Two bolts press the end of a spring pack against its seat in a machine that vibrates at 100 Hz. Between their heads and the pack goes this part, which must spread the force over the whole grip and not let the joint slacken.

- Pack: 10.5 mm thick, gripped over 25 × 18 mm.
- Bolts: M6x30, class 12.9, 13 mm apart across the 25 mm side and midway along the 18 mm side, tightened to 15 N m. Heads are 10 mm across with a fillet beneath. At least 14 mm of bolt must reach into the seat.
- A 3 mm pin stands 3.5 mm out of the pack, 5 mm from the bolt row on the centre line. The part must slip over it freely.
- It comes off whenever the pack is adjusted. Two are needed per pack, 1,200 a year.

At 15 N m each bolt pulls with about 15 / (0.18 × 0.006) = 14 kN. The bearing face of a 10 mm head may be only 9.38 mm across. Round a 7.2 mm countersink, that force then lies on 28.4 mm², or 490 MPa. Soft steel would leave no margin against the heads sinking in and the joint losing tension, so the plate is C45, hardened after cutting.

Its outline is the grip itself, 25 × 18 mm with 3 mm corners, so it presses the full patch. The bolt length leaves 30 − 10.5 − 14 = 5.5 mm at most. I use 5 mm, which also swallows the 3.5 mm of pin.

The bolt holes are 6.4 mm. Their small countersinks clear the fillets under the heads, which would otherwise ride on the holes' edges. Both faces have them, 7.2 mm across, because the plate also fits over the pin upside down. With one face countersunk, a plate turned over after an adjustment would put fillets of up to 6.8 mm across on the edges of 6.4 mm holes. The pin hole is 3.5 mm, so the plate lifts off without pulling the pin. Laser cutting makes the outline, and drilling in a jig the countersunk holes.

The part in build123d (millimetres):

```python
"""Clamp plate."""

from build123d import *

LEAF_W = 25
LEAF_CORNER = 3
GRIP_L = 18
CLAMP_T = 5
PACK_HOLE, PACK_SINK_D, BOLT_X = 6.4, 7.2, (-6.5, 6.5)      # the countersink clears the fillet under a bolt's head
PIN_Y = 5
PIN_CLEAR = 3.5


def pack_outline(pin_hole, length=GRIP_L, span=0):
    """Outline with two bolt holes and a pin hole for each clamp; span lies between the two clamps of a leaf."""
    with BuildSketch(mode=Mode.PRIVATE) as outline:
        RectangleRounded(LEAF_W, length, LEAF_CORNER)
        for end in (-1, 1) if span else (-1,):
            with Locations(*[(x, end * span / 2) for x in BOLT_X]):
                Circle(PACK_HOLE / 2, mode=Mode.SUBTRACT)
            with Locations((0, end * (span / 2 + PIN_Y))):
                Circle(pin_hole / 2, mode=Mode.SUBTRACT)
    return outline.sketch


with BuildPart() as plate:
    extrude(pack_outline(PIN_CLEAR), CLAMP_T)
    # both faces are countersunk, as the plate also fits over the pin upside down
    for face in (Pos(0, 0, CLAMP_T), Rot(180, 0, 0)):
        with Locations(*[face * Pos(x, 0) for x in BOLT_X]):
            CounterSinkHole(PACK_HOLE / 2, PACK_SINK_D / 2, counter_sink_angle=90)

result = plate.part
```
